This is the body of a 15 kg amplifier cabinet hung behind a column. The datum is the middle of its front face; y is back. It is 316 wide, 446 high and 164 deep.

- Front: four M6 to the column clamps at x ±133, z ±197; four 4 mm holes at x ±151, z -165 and -103, level with notches in the side panels' front edges.
- Sides: 2 mm panels, M4 at y 12, z 0 and ±205.
- Back: cover, M4 at x ±90, z ±211.
- Top: M32 gland at (-125, 76); vent grille with M4 at x ±87, y 32 and 92.
- Floor: two 80 mm fans at (±45, 58), holes 71.5 apart; their hood's M4 at x ±96, y 34 and 80; M5 earth stud at (60, 146).
- Inside: a chassis slides in from the right on 26 wide flanges from y 102, held by M4 from above at (±139, 118).

Keep fingers out. Ten a year.

Front, top and floor are one folded sheet, so the corners that carry weight are bends, and the open sides and back leave access for wiring. It is 2 mm 5052, which folds well, laser-cut and powder coated. Ten a year wouldn't pay for press tools.

Lips 20 high at the back take the cover, and 20 deep flanges on the front's edges take the sides. Small reliefs at the corners keep the folds from tearing. The front's four 4 mm holes come within 1 mm of the side bends and would pull oval if laser-cut in the flat, so the laser only marks their centres, and they are drilled after folding, before the coat. Pressed-in nuts give the thin sheet proper threads, so the panels fit from outside.

Under each fan are seven slots, 4 wide, which pass air but not a finger. The top has a 152 x 70 opening under the grille. Two 4 mm guide pins each in top and floor stand 32 apart and lead the 26 mm chassis flanges in with 1 either side.

CAD program (CadQuery, mm):

```python
"""Case. Front, top and bottom in one, with lips for the rear cover and flanges for the sides."""

import math
import cadquery as cq

SADDLE_APART = 394
WING_SCREW_X = 133
CAB_W = 320
CAB_D = 166
CAB_H = 446
SHEET_T, BEND_R, FLANGE, FLANGE_HOLE = 2, 2, 20, 12
BEND_OUT = BEND_R + SHEET_T
COVER_HOLE = 5  # for M4 into a bent flange
CASE_X, CASE_Y, CASE_Z = CAB_W / 2 - SHEET_T, CAB_D - SHEET_T, CAB_H / 2
FRONT_FLANGE_L = 430
CORNER_RELIEF = 2
FRONT_HOLES, FRONT_HOLE_D = [(x, z) for x in (-151, 151) for z in (-165, -103)], 4
CHASSIS_Y = 102
CHASSIS_FLANGE = 26
CHASSIS_SCREW_X, CHASSIS_SCREW_Y = 139, 118
GUIDE_D = 4
GUIDE_X = 146
GUIDE_PLAY = 1
SIDE_SCREWS = [(FLANGE_HOLE, z) for z in (-205, 0, 205)]
LIP_SCREWS = [(x, s * (CASE_Z - FLANGE_HOLE)) for x in (-90, 90) for s in (-1, 1)]
GRILLE_Y = 62
GRILLE_OPENING = (152, 70)
GRILLE_SCREWS = [(x, GRILLE_Y + y) for x in (-87, 87) for y in (-30, 30)]
VENT_W, VENT_PITCH = 4, 8  # keep fingers out
HARNESS_ENTRY = (-125, 76)
GLAND_D = 32
CASE_EARTH_AT = (60, 146)
STUD_D = 5
FAN_PITCH = 71.5
FAN_BORE = 76.4
FAN_SPOTS, FAN_VENTS = [(-45, 58), (45, 58)], 7
SHROUD_W = 216
SHROUD_SCREW_Y = (34, 80)
CLINCH = {3: (4.2, 6.3, 1.5), 4: (5.4, 7.9, 2), 6: (8.7, 11, 4)}  # hole, body, height


def grid(size, centre=(0, 0)):
    """The four corners of a rectangle."""
    return [(centre[0] + a * size[0] / 2, centre[1] + b * size[1] / 2) for a in (-1, 1) for b in (-1, 1)]


def row(count, pitch):
    """Offsets evenly spaced about zero."""
    return [(k - (count - 1) / 2) * pitch for k in range(count)]


WING_SCREWS = grid((2 * WING_SCREW_X, SADDLE_APART))
FAN_SCREWS = [corner for spot in FAN_SPOTS for corner in grid((FAN_PITCH, FAN_PITCH), spot)]
SHROUD_SCREWS = [(x, y) for x in row(2, SHROUD_W - 2 * FLANGE_HOLE) for y in SHROUD_SCREW_Y]
GUIDE_PINS = [(GUIDE_X, CHASSIS_Y + CHASSIS_FLANGE / 2 + y) for y in row(2, CHASSIS_FLANGE + GUIDE_D + 2 * GUIDE_PLAY)]
CHASSIS_SCREWS = [(x, CHASSIS_SCREW_Y) for x in row(2, 2 * CHASSIS_SCREW_X)]

# The face of each sheet from which its thickness runs along the plane's normal
FRONT = cq.Plane.named("XZ", (0, SHEET_T, 0))
BACK = cq.Plane.named("XZ", (0, CASE_Y, 0))
LEFT = cq.Plane.named("YZ", (-CASE_X, 0, 0))
RIGHT = cq.Plane.named("YZ", (CASE_X - SHEET_T, 0, 0))
TOP = cq.Plane.named("XY", (0, 0, CASE_Z - SHEET_T))
BOTTOM = cq.Plane.named("XY", (0, 0, -CASE_Z))


def pierce(diameter, sheet, places):
    """Holes through one sheet, to be cut."""
    return cq.Workplane(sheet).pushPoints(places).circle(diameter / 2).extrude(SHEET_T)


def window(size, sheet, places, corner=1):
    """Rounded openings through the top or bottom sheet, to be cut."""
    return cq.Workplane(sheet).pushPoints(places).rect(*size).extrude(SHEET_T).edges("|Z").fillet(corner)


# front, top and bottom, with the lips at the back
inside = (
    cq.Workplane("XY", origin=(0, CASE_Y / 2, 0))
    .box(2 * CASE_X, CASE_Y - 2 * SHEET_T, CAB_H - 2 * SHEET_T)
    .edges("|X")
    .fillet(BEND_R)
)
case = (
    cq.Workplane("XY", origin=(0, CASE_Y / 2, 0))
    .box(2 * CASE_X, CASE_Y, CAB_H)
    .edges("|X")
    .fillet(BEND_OUT)
    .cut(inside)
    .cut(cq.Workplane("XY", origin=(0, CASE_Y, 0)).box(2 * CASE_X, CASE_Y, CAB_H - 2 * FLANGE))
)

# side flanges, folded back from the front
for side in (-1, 1):
    case = case.cut(
        cq.Workplane("XY", origin=(side * CASE_X, 0, 0)).box(2 * (BEND_OUT + CORNER_RELIEF), 2 * BEND_OUT, CAB_H)
    )
flange = (
    cq.Workplane("XY", origin=(CASE_X, 0, -FRONT_FLANGE_L / 2))
    .moveTo(-BEND_OUT - CORNER_RELIEF, 0)
    .lineTo(-BEND_OUT, 0)
    .tangentArcPoint((BEND_OUT, BEND_OUT))
    .lineTo(0, FLANGE)
    .lineTo(-SHEET_T, FLANGE)
    .lineTo(-SHEET_T, BEND_OUT)
    .tangentArcPoint((-BEND_R, -BEND_R))
    .lineTo(-BEND_OUT - CORNER_RELIEF, SHEET_T)
    .close()
    .extrude(FRONT_FLANGE_L)
)
case = case.union(flange).union(flange.mirror("YZ"))

case = (
    case.cut(pierce(CLINCH[4][0], LEFT, SIDE_SCREWS))
    .cut(pierce(CLINCH[4][0], RIGHT, SIDE_SCREWS))
    .cut(pierce(COVER_HOLE, TOP, CHASSIS_SCREWS))
    .cut(pierce(COVER_HOLE, BOTTOM, SHROUD_SCREWS))
    .cut(pierce(GUIDE_D, TOP, GUIDE_PINS))
    .cut(pierce(GUIDE_D, BOTTOM, GUIDE_PINS))
    .cut(pierce(CLINCH[6][0], FRONT, WING_SCREWS))
    .cut(pierce(FRONT_HOLE_D, FRONT, FRONT_HOLES))  # drilled after folding, since the side bends begin 1 mm away; the laser only marks them
    .cut(pierce(CLINCH[4][0], BACK, LIP_SCREWS))
    .cut(pierce(CLINCH[4][0], TOP, GRILLE_SCREWS))
    .cut(pierce(CLINCH[4][0], BOTTOM, FAN_SCREWS))
    .cut(pierce(GLAND_D + 0.3, TOP, [HARNESS_ENTRY]))
    .cut(pierce(STUD_D, BOTTOM, [CASE_EARTH_AT]))
    .cut(window(GRILLE_OPENING, TOP, [(0, GRILLE_Y)], BEND_OUT))
)
for offset in row(FAN_VENTS, VENT_PITCH):  # the fans' intake
    chord = round(2 * math.sqrt((FAN_BORE / 2 - VENT_W) ** 2 - offset ** 2))
    case = case.cut(window((VENT_W, chord), BOTTOM, [(x + offset, y) for x, y in FAN_SPOTS]))

result = case
```
